An upright ring supports the cabin's shell and forms the doorway's front jamb. Datum: mid-cabin, z from the belly; the door is at −x.

- Shell's outside, half-section (x, z): (465, 0), (730, 50), (821, 150), (878, 300), (904, 450), (915, 575), (887, 750), (836, 900), (748, 1050), (596, 1200), (393, 1300), (0, 1347).
- A rubber channel inside the shell takes the ring's rim, 12 mm under that outline. At the doorway, outward of the sill (x = −654) and the header (x = −667), the rim shows and lies flush.
- It carries, all of steel: 50.8 mm square rails at (±280, 49); 31.75 mm square bars at (0, 1285) and (855, 640); a 25 mm strut boss at (−815, 559), 250 N.
- M6 screen rack screws at (±768, 822) and (±768, 864). Panels round the screens need three more M6 screws on each side.
- Cable bundles at (±130, 42).
- The floor fills |x| < 480 above z = 75.

Twelve a year.

Everything here lies in one plane, so a flat laser-cut plate does the job, in 3.04 mm mild steel. The cutter follows the shell's curve at no extra cost, and all holes come with it.

The ring's inner edge lies 110 mm under the shell's outside. With the rim 12 mm under it, the ring is 98 mm wide; at the doorway it grows to the full 110. That takes in both bars and the rack's screws.

The strut's boss sits almost on the inner edge and would overhang it, so a round ear of 24 mm radius carries it.

At the floor the ring is cut away between x = ±485, from z = 75 to 400. A strip 63 mm deep, but only 12 mm under the rails, still closes it underneath. Two slots, 0.4 mm wider than the rails, let these pass and locate them for welding. Two 32 mm holes take the cables, with room for grommets. Six 6.6 mm holes serve the panels round the screens.

The part in FreeCAD (millimetres):

```python
"""Front hoop."""

import math
import FreeCAD as App
import Part
from FreeCAD import Vector

COVER_T = 3.04
TUBE = 50.8
RAIL_X = 280
CABIN_H, CROWN_R = 1350, 120
REACH = (1260, 1232, 1166, 1084, 996, 944, 937, 980, 1080, 1178, 1132, 1048, 1020)
BELLY = (600, 480, 490)
ROOF_FULL, TUB_FULL = (2.0, 2.0, 2.1, 2.3, 2.5, 2.55, 3.0, 4.2, 5.0), (2.3, 3.3, 2.8)
ROOF_LEAN, TUB_LEAN = (0.02, 0.04, 0.07, 0.06, 0), (0.03, 0.07, 0.06, 0.23, 0.02)
DRAFT, CREASE_R = 0.06, 25  # both halves lean in from the belt seam; door and hatch round that crease off
BELT_FRONT = 575
BELT_REAR = 885
STEP_FRONT = -690
STEP_REAR = -825
WALL = 5
GLUE_LINE = 0.12
DOOR_REAR, DOOR_FRONT, DOOR_X = -460, 220, -674  # the door ends at the sill
DOOR_MIDDLE = (DOOR_REAR + DOOR_FRONT) / 2
DOOR_OPEN = 99
DOOR_WAIST = 620
RIB_T = 6.35
DOOR_CAP_T = 7.94
RIB_Y = DOOR_FRONT - 16 - RIB_T  # the door's front edge moves 12 ahead before it is clear of the hoop; a seal fills that gap
DOOR_CAP_X = DOOR_X + GLUE_LINE
HINGE_R = 6
HINGE_X, HINGE_Z, HINGE_YAW, HINGE_SLOPE = -706, 1170, 5.5, 5  # at mid-door; toward the nose the hinge line runs inward and down
BUFFER_H = 12
SILL_X = DOOR_CAP_X + DOOR_CAP_T + BUFFER_H
ARM_TIP = (-20, -218)
ARM_T = 9.53
STRUT_LENGTH = 640
STRUT_X = -815
STUD_H = 13
STRUT_BOSS_H = 20
STRUT_EAR_R = 24
RAIL_Z = 24
FLOOR_Z = RAIL_Z + TUBE
FLOOR_HALF = 480
HOOP_W, HOOP_GAP = 110, 7
HOOP_Y = DOOR_FRONT
BULKHEAD_ANGLES = (-22, 40, 72)
BULKHEAD_SCREW_DEPTH = 88
RACK_END = 740
RACK_Z = 880
RACK_SCREWS = [(s * (RACK_END + 28), RACK_Z + z) for s in (-1, 1) for z in (-58, -16)]
FLOOR_LOOM, UNDER_FLOOR, HOOP_EYE_D = ((-130, 420), (130, 420)), 42, 32
CLEAR = {6: 6.6}


def polar(radius, degrees):
    return radius * math.cos(math.radians(degrees)), radius * math.sin(math.radians(degrees))


def slab(edges):
    """The hoop's thickness of sheet inside a closed chain of edges."""
    return Part.Face(Part.Wire(edges)).extrude(Vector(0, COVER_T, 0))


def both_sides(half):
    """The corners of one side, and their mirror image about x = 0."""
    return [*half, *[(-c[0], *c[1:]) for c in reversed(half)]]


def arcs(points):
    """A chain of arcs through an odd number of points."""
    edges = []
    for k in range(0, len(points) - 2, 2):
        a, b, c = [Vector(x, HOOP_Y, z) for x, z in points[k:k + 3]]
        if (b - a).cross((c - a).normalize()).Length > 0.05:
            edges.append(Part.Arc(a, b, c).toShape())
        else:
            edges.append(Part.LineSegment(a, c).toShape())
    return edges


def disc(x, z, radius):
    """A round piece of the hoop's thickness."""
    return Part.makeCylinder(radius, COVER_T, Vector(x, HOOP_Y, z), Vector(0, 1, 0))


def holes(places, diameter):
    """Cutters for round holes through the hoop."""
    return [Part.makeCylinder(diameter / 2, COVER_T + 2, Vector(x, HOOP_Y - 1, z), Vector(0, 1, 0)) for x, z in places]


def harmonics(table):
    n = len(table) - 1
    half = lambda k: 0.5 if k in (0, n) else 1
    return [sum(2 / n * half(j) * half(k) * v * math.cos(j * k * math.pi / n) for k, v in enumerate(table)) for j in range(n + 1)]


HARMONICS = {table: harmonics(table) for table in (REACH, BELLY, ROOF_FULL, TUB_FULL, ROOF_LEAN, TUB_LEAN)}


def around(table, azimuth):
    """The smooth, symmetric curve through a table that runs from nose (0) to tail (180)."""
    angle = math.radians(azimuth)
    return sum(size * math.cos(j * angle) for j, size in enumerate(HARMONICS[table]))


def ease(u):
    u = min(max(u, 0), 1)
    return u * u * (3 - 2 * u)


def meridian(azimuth):
    """For roof and tub: shoulder height, pole height, radius of the flat, fullness, lean."""
    rise = BELT_REAR - BELT_FRONT
    return {
        1: (BELT_FRONT + rise * ease((azimuth - 85) / 55), CABIN_H, CROWN_R, around(ROOF_FULL, azimuth), around(ROOF_LEAN, azimuth)),
        -1: (BELT_FRONT + rise * ease((azimuth - 115) / 45), 0, around(BELLY, azimuth), around(TUB_FULL, azimuth), around(TUB_LEAN, azimuth))}


def belt(azimuth, soft=10):
    """Height of the widest line, which steps up at the rear corners."""
    y = around(REACH, abs(azimuth)) * math.cos(math.radians(azimuth))
    step = (math.hypot(y - STEP_FRONT, soft) - math.hypot(y - STEP_REAR, soft)) / (STEP_FRONT - STEP_REAR)
    return (BELT_FRONT + BELT_REAR + (BELT_REAR - BELT_FRONT) * step) / 2


def girth(azimuth, z, crease=0):
    """Distance of the skin from the cabin's upright axis. crease rounds the belt."""
    reach, halves = around(REACH, abs(azimuth)), meridian(abs(azimuth))
    above = z - belt(azimuth, 10 + (z - (BELT_FRONT + BELT_REAR) / 2) ** 4 / 3e8)
    side = 1 if above > 0 else -1
    shoulder, pole, flat, full, lean = halves[side]
    out = max(side * (z - shoulder), 0)
    fall = DRAFT * math.hypot(above, crease) + lean * out * out / (out + 80)
    return flat + (reach - flat - fall) * max(1 - (out / abs(pole - shoulder)) ** full, 0) ** (1 / full)


def pierce(origin, way, crease=0):
    """Where a ray from inside the cabin leaves the skin."""
    (x0, y0, z0), (dx, dy, dz), near, far = tuple(origin), tuple(way), 0, 1600
    for _ in range(26):
        s = (near + far) / 2
        x, y, z = x0 + s * dx, y0 + s * dy, z0 + s * dz
        inside = 0 < z < CABIN_H and math.hypot(x, y) < girth(math.degrees(math.atan2(x, y)), z, crease)
        near, far = (s, far) if inside else (near, s)
    return Vector(x0 + dx * near, y0 + dy * near, z0 + dz * near)


def trace(centre, first, last, count):
    """The skin in the upright plane across the cabin through centre, between two angles: points and their outward normals."""
    hit = lambda angle: pierce(centre, (polar(1, angle)[0], 0, polar(1, angle)[1]), CREASE_R)
    angles = [first + (last - first) * k / (count - 1) for k in range(count)]
    return [(hit(a), (hit(a + 0.3) - hit(a - 0.3)).normalize().cross(Vector(0, -1, 0))) for a in angles]


def hoop_line(y, depth):
    return [(p.x - n.x * depth, p.z - n.z * depth) for p, n in trace((0, y, 660), -90, 270, 97)]


def lintel_x(y, inward=0):
    """x at y of the upright plane that stands so far inward of the hinge line."""
    return HINGE_X + (y - DOOR_MIDDLE) * math.tan(math.radians(HINGE_YAW)) + inward / math.cos(math.radians(HINGE_YAW))


def hinge_height(from_middle):
    return HINGE_Z - from_middle * math.tan(math.radians(HINGE_SLOPE))


def outward_of(foot, head):
    """Seen along the cabin: all that lies outward of one x at the door's foot, and of another at its head."""
    corners = [(-1200, -10), (foot, -10), (foot, DOOR_WAIST), (head, DOOR_WAIST), (head, CABIN_H), (-1200, CABIN_H)]
    return slab(Part.makePolygon([Vector(x, HOOP_Y, z) for x, z in [*corners, corners[0]]]).Edges)


def bulkhead_screws():
    """On the front hoop's right half."""
    ways = [Vector(polar(1, a)[0], 0, polar(1, a)[1]) for a in BULKHEAD_ANGLES]
    points = [pierce((0, DOOR_FRONT, 660), way) - way * BULKHEAD_SCREW_DEPTH for way in ways]
    return [(round(p.x), round(p.z)) for p in points]


HINGE = App.Placement(Vector(HINGE_X, DOOR_MIDDLE, HINGE_Z),
                      App.Rotation(Vector(0, 0, 1), -HINGE_YAW) * App.Rotation(Vector(1, 0, 0), -HINGE_SLOPE))
DOOR = HINGE * App.Placement(Vector(), App.Rotation(Vector(0, 1, 0), DOOR_OPEN)) * HINGE.inverse()


def strut_seat():
    """x and z of the seat of the front strut's lower ball stud, with the door open."""
    ball = DOOR.multVec(Vector(lintel_x(RIB_Y) + ARM_TIP[0],
                               RIB_Y - ARM_T - STUD_H,
                               hinge_height(RIB_Y - DOOR_MIDDLE) + ARM_TIP[1]))
    y = DOOR_FRONT - STRUT_BOSS_H
    drop = math.sqrt(STRUT_LENGTH ** 2 - (ball.x - STRUT_X) ** 2 - (ball.y - y + STUD_H) ** 2)
    return STRUT_X, ball.z - drop


y, foot = HOOP_Y + COVER_T / 2, FLOOR_HALF + 5
doorway = slab(arcs(hoop_line(y, 0))).common(outward_of(SILL_X, lintel_x(y, HINGE_R)))

plate = slab(arcs(hoop_line(y, WALL + HOOP_GAP))).fuse(doorway).removeSplitter()
plate = plate.cut(slab(arcs(hoop_line(y, HOOP_W))))
plate = plate.fuse(disc(*strut_seat(), STRUT_EAR_R)).removeSplitter()

cutters = [Part.makeBox(2 * foot, COVER_T + 2, 400 - FLOOR_Z, Vector(-foot, HOOP_Y - 1, FLOOR_Z))]
for s in (-1, 1):
    cutters.append(Part.makeBox(TUBE + 0.4, COVER_T + 2, 2 * TUBE,
                                Vector(s * RAIL_X - (TUBE + 0.4) / 2, HOOP_Y - 1, FLOOR_Z - TUBE)))
cutters += holes([(x, UNDER_FLOOR) for x, _ in FLOOR_LOOM], HOOP_EYE_D)
cutters += holes([*both_sides(bulkhead_screws()), *RACK_SCREWS], CLEAR[6])
for cutter in cutters:
    plate = plate.cut(cutter)

result = plate.removeSplitter()
Part.show(result)
```
